In a wafer dryer, a process module stands on rubber mounts and moves a few millimetres. Its drain must run down to a separator that is fixed in the base.

- Heights are above the floor; everything lies on one vertical axis.
- Top: a rubber elbow for 42.2 mm pipe, tightened by a hose clip. Its mouth is at 597 mm, and it takes in 22 mm of pipe.
- Bottom: a PVC socket, open at both ends, from 203 to 260 mm, with a bore of 42.6 mm. A 3 mm O-ring at 250 mm seals on the pipe. Below the socket the separator is empty for another 60 mm.
- The elbow must come off without moving module or separator.
- Flow: 6 L/min of water, then up to 200 L/min of nitrogen, heated to 100 °C before the chamber; no pressure.
- 40 a year.

The pipe is clamped at one end and has to slide at the other. I saw it from PVC pressure pipe, 42.2 mm outside and 32.5 mm inside. Its smooth outside runs in the O-ring, and the wall of nearly 5 mm stands the hose clip.

The length is 394 mm, from 225 to 619 mm above the floor. The upper end fills the elbow's 22 mm. The lower end reaches 25 mm past the O-ring, so the seal holds while the module moves up or down. The O-ring stands in to a diameter of about 41 mm, 0.6 mm inside the pipe's outside all round, so a square edge could cut it as the pipe goes in from above. The foot therefore has an outside chamfer 4 mm long and 1.2 mm deep, free of burrs. Its edge is then 39.8 mm across and passes inside the O-ring, and 21 mm of full diameter still reach past it.

For removal, the clip is loosened and the pipe pushed down by 25 mm. Its top is then at 594 mm, below the elbow's mouth, and its foot only just leaves the socket into the empty separator. A fixed joint at the bottom would prevent this.

The bore has an area of 830 mm², so 200 L/min of nitrogen flows at 0.00333 / 0.00083 = 4 m/s. Its heat on PVC is to be tested: PVC pipe is good only to about 60 °C, and the nitrogen starts at 100 °C. Unless pipe and socket both stay below 60 °C to the end of the longest drying, they must be made of CPVC, which comes in the same pipe size and is good to about 93 °C.

The part in CadQuery (millimetres):

```python
"""Drop pipe from the module's drain to the separator. Its foot lies on z = 0, which is 225 mm above the floor; z points up."""

import math

import cadquery as cq

SKIRT_Z = 55  # lower edge of the machine's outer panels, above the floor
BASE_H = 515
TILT = 10  # the chamber fronts lean back, and the spin axes fall to the rear
KNEE_Z = SKIRT_Z + BASE_H
AXIS_UP = 310  # spin axis, measured up the chamber's leaning front
OUTLET_Y = 358
OUTLET_Z = -165
DRAIN_D = 42.2
DRAIN_BORE = 32.5
DROP_LOW = 225
ELBOW_R = 32
LEAD_IN_L = 4  # chamfer outside the foot, free of burrs: it spares the socket's O-ring
LEAD_IN_DEPTH = 1.2  # on the radius

# height of the module's drain outlet above the floor
outlet_height = (
    KNEE_Z
    + (AXIS_UP + OUTLET_Z) * math.cos(math.radians(TILT))
    - OUTLET_Y * math.sin(math.radians(TILT))
)
length = round(outlet_height - ELBOW_R - DROP_LOW)

result = (
    cq.Workplane("XZ")
    .polyline([
        (DRAIN_BORE / 2, 0),
        (DRAIN_D / 2 - LEAD_IN_DEPTH, 0),
        (DRAIN_D / 2, LEAD_IN_L),
        (DRAIN_D / 2, length),
        (DRAIN_BORE / 2, length),
    ])
    .close()
    .revolve(360, (0, 0, 0), (0, 1, 0))
)
```
